Each of the drone's four arms plugs into the body and is kept there by two latches, squeezed by finger and thumb. Design that latch. The origin is its pivot, an upright 2 mm steel pin. "Out" means away from the arm's centreline.

- The catch on the body faces inboard, 16.3 mm inboard of the pivot. It is 4 mm high and its edge lies 2.6 mm out.
- A coil spring, 3.6 mm across and 9 mm long as fitted, stands 10.5 mm outboard of the pivot. Its seat is 3.2 mm inward.
- The recess is 10 mm high and runs from 20.4 mm inboard to 17.4 mm outboard. At the pivot it narrows to a slot 5.4 mm high and 6 mm long.
- The arm's side face is 5.3 mm out.
- The recess's floor, 2.6 mm out at the pivot, allows 7° of swing.

Someone may carry the 1.75 kg aircraft by one arm. Yearly need: 8,000.

A lever pressed at one end has to lift a hook at the other. Its bar is 2.5 mm thick and 9.6 mm high, and lies flush with the arm's side. The hook laps the catch by 1.5 mm. At 7° its tip rises 2.0 mm, so it clears by 0.5 mm. A ramp on the nose lets it snap shut when the arm is pushed home.

Carrying the aircraft by one arm puts 1.75 x 9.81 / 2 = 8.6 N on each hook, or 1.4 MPa over 4 x 1.5 mm. The catch bears outside the pivot's line, so the pull closes the hook further.

Plain PA6 is tough and slides well. At 8,000 a year it is moulded, parting at mid-height with 1° of draft each way on the bar and its button. A side pin forms the spring's pocket, 3 mm deep, behind a rounded button that stands 2.8 mm proud for the finger to find. The pivot's lug is 5 mm high, with a 2.2 mm bore. The lug's sides have the same 1° each way, and the pocket widens by 1° toward its mouth: straight, both would drag on the steel as it draws out. It takes about 0.05 mm a side. Only the bore is straight, so that it bears on the pin over its whole length.

The part in CadQuery (millimetres):

```python
"""Latch. The pivot stands at (111, 13.2, 0); x runs outboard along the arm, y out from its centreline and z up from mid-height."""

import cadquery as cq

GLUE = 0.1  # here the clearance all round the pivot's pin, which is pressed into the arm; the latch turns on it
DRAFT = 1.0
ARM_HALF = 18.5
LATCH_FROM = 91.0
LATCH_TO = 127.6
LATCH_BACK = 16.0
LATCH_HEIGHT = 9.6
LATCH_PIVOT = (111.0, 13.2)
HOOK_U, HOOK_V, LUG_RADIUS, LUG_THICK, LATCH_PIN = 94.5, 14.3, 2.8, 5.0, (2.0, 12.0)
BUTTON_U, BUTTON_HALF, BUTTON_RISE = 121.5, 5.5, 2.8
SPRING_D = 3.6
SPRING_SEAT = 10.0
SPRING_FITTED = 9.0

pivot_u, pivot_v = LATCH_PIVOT

# The hooked end and the bar overlap, so that the drafted sides meet in a sharp inner corner
hook = (
    cq.Workplane("XY")
    .polyline([(LATCH_FROM, ARM_HALF), (LATCH_FROM, LATCH_BACK + 0.3), (HOOK_U - 0.7, HOOK_V), (HOOK_U, HOOK_V), (HOOK_U, ARM_HALF)])
    .close()
    .extrude(LATCH_HEIGHT / 2, taper=DRAFT)
)
bar = (
    cq.Workplane("XY")
    .polyline([(LATCH_FROM + 1, LATCH_BACK), (LATCH_TO, LATCH_BACK), (LATCH_TO, ARM_HALF), (LATCH_FROM + 1, ARM_HALF)])
    .close()
    .extrude(LATCH_HEIGHT / 2, taper=DRAFT)
)

# The button is the cap of a drafted disc, sunk a little into the bar
button_radius = (BUTTON_HALF**2 + BUTTON_RISE**2) / (2 * BUTTON_RISE)
button = (
    cq.Workplane("XY", origin=(BUTTON_U, ARM_HALF + BUTTON_RISE - button_radius, 0))
    .circle(button_radius)
    .extrude(LATCH_HEIGHT / 2, taper=DRAFT)
    .intersect(
        cq.Workplane("XY", origin=(BUTTON_U, ARM_HALF - 0.2, 0))
        .box(4 * BUTTON_HALF, 2 * BUTTON_RISE, LATCH_HEIGHT, centered=(True, False, False))
    )
)

# the lug's neck, then its eye
neck = (
    cq.Workplane("XY", origin=(pivot_u, pivot_v + (LUG_RADIUS + 1) / 2, 0))
    .rect(2 * LUG_RADIUS - 0.8, LUG_RADIUS + 1)
    .extrude(LUG_THICK / 2, taper=DRAFT)
)
eye = (
    cq.Workplane("XY", origin=(pivot_u, pivot_v, 0))
    .circle(LUG_RADIUS)
    .extrude(LUG_THICK / 2, taper=DRAFT)
)

latch = bar.union(hook).union(button).union(neck).union(eye)
latch = latch.mirror("XY", union=True)

pin_hole = (
    cq.Workplane("XY", origin=(pivot_u, pivot_v, 0))
    .circle(LATCH_PIN[0] / 2 + GLUE)
    .extrude(LUG_THICK / 2, both=True)
)

# The spring's pocket, from its bottom; it widens toward its mouth
pocket = (
    cq.Workplane("XZ", origin=(BUTTON_U, SPRING_SEAT + SPRING_FITTED, 0))
    .circle(SPRING_D / 2 + 0.4)
    .extrude(SPRING_FITTED, taper=-DRAFT)
)

result = latch.cut(pin_hole).cut(pocket)
```
